- Takes the drive from a toy's motor pinion to the next wheel, slowing it 3:1 at each mesh, 9:1 in all.
- Datum: top of the post that carries its fixed 2 mm steel pin, height 0. The housing's roof is at 7.4 mm.
- Motor pinion: 10 teeth, module 0.5, 20 degrees, profile shift +0.3; axis 10 mm to one side; heights 3.0 to 7.0.
- Driven wheel: 30 teeth, same module, shift −0.3; axis 10 mm to the other side; heights 0.5 to 3.0. Its own 2 mm pin runs up past this gear.
- About 2,500 rpm in both directions, up to 5 N mm when the toy's clutch slips.
- Greased once, never serviced, indoors.
- 100,000 a year.

At 2,500 rpm on a plain steel pin the gear should slide well on one greasing, so it is acetal. Moulding wheel and pinion as one piece leaves no joint to slip.

The centre distances give 30 teeth above and 10 below. The pinion is shifted out by 0.3 to lessen undercut and the wheel in by as much, so the distances stay standard. The pinion's root is 4.05 mm across, which leaves almost 1 mm of wall round the bore.

The wheel is 2.5 mm wide, from 3.8 to 6.3 mm up, wholly within the motor pinion's height and 0.8 mm above the driven wheel. The pinion's teeth carry 5/2.5 = 2 N, only about 5 MPa at their roots.

The bore is 2.12 mm, for 0.12 mm of play on the pin. Small hubs at both ends keep the teeth off post and roof. With them the gear is 7.0 mm high and floats 0.4 mm.

CAD program (FreeCAD, mm):

```python
"""First gear, about its pin's axis. The top of the post, height 0 in the brief, is at z = 8.5."""

import math
import FreeCAD as App
import Part
from FreeCAD import Vector

LEAD = 0.5  # usual chamfer at a bore's mouth; this gear's is 0.3
MODULE, SHIFT, BACKLASH = 0.5, 0.3, 0.05
PINION = 10
FAST_WHEEL = 30
CASE_IN = 8.5
HOOD_IN = 15.9
GEAR_BORE = 2.12
FIRST_WHEEL_Z = (12.3, 14.8)


def polar(radius, degrees):
    return radius * math.cos(math.radians(degrees)), radius * math.sin(math.radians(degrees))


def post(d, z0, z1):
    """A round post of diameter d from z0 up to z1."""
    return Part.makeCylinder(d / 2, z1 - z0, Vector(0, 0, z0))


def turned(*points):
    """A solid of revolution through (radius, height) about Z."""
    profile = Part.makePolygon([Vector(r, 0, z) for r, z in points + points[:1]])
    return Part.Face(profile).revolve(Vector(0, 0, 0), Vector(0, 0, 1), 360)


def bore(d, z0, z1, lead=LEAD):
    """A hole whose mouth at z0 is chamfered."""
    return turned((0, z0), (d / 2 + lead, z0), (d / 2, z0 + lead), (d / 2, z1), (0, z1))


def teeth(count, z0, z1):
    """Involute spur teeth of 20 degrees. Pinions are shifted out and have a gap on +x; wheels are shifted in and have a tooth there."""
    shift, phase = (SHIFT, 180 / count) if count == PINION else (-SHIFT, 0)
    pitch, angle = MODULE * count / 2, math.radians(20)
    base, root, tip = pitch * math.cos(angle), pitch + MODULE * (shift - 1.25), pitch + MODULE * (shift + 1)

    def involute(a):
        return math.tan(a) - a

    def half(r):
        thickness = MODULE * (math.pi / 2 + 2 * shift * math.tan(angle)) - BACKLASH
        return math.degrees(thickness / (2 * pitch) + involute(angle) - involute(math.acos(min(base / r, 1))))

    def spot(r, side, at):
        return Vector(*polar(r, at + side * half(r)), z0)

    radii, edges = (base, (base + tip) / 2, tip), []
    for k in range(count):
        at = phase + 360 * k / count
        edges += [
            Part.LineSegment(spot(root, -1, at), spot(base, -1, at)).toShape(),
            Part.Arc(*[spot(r, -1, at) for r in radii]).toShape(),
            Part.LineSegment(spot(tip, -1, at), spot(tip, 1, at)).toShape(),
            Part.Arc(*[spot(r, 1, at) for r in radii[::-1]]).toShape(),
            Part.LineSegment(spot(base, 1, at), spot(root, 1, at)).toShape(),
            Part.LineSegment(spot(root, 1, at), spot(root, -1, at + 360 / count)).toShape(),
        ]
    return Part.Face(Part.Wire(edges)).extrude(Vector(0, 0, z1 - z0))


gear = teeth(PINION, CASE_IN + 0.5, FIRST_WHEEL_Z[0]).multiFuse([
    teeth(FAST_WHEEL, *FIRST_WHEEL_Z),
    post(3.8, CASE_IN + 0.2, CASE_IN + 0.5),
    post(4.4, FIRST_WHEEL_Z[1], HOOD_IN - 0.2),
])
gear = gear.cut(bore(GEAR_BORE, CASE_IN + 0.2, 20, lead=0.3))

result = gear.removeSplitter()
Part.show(result)
```
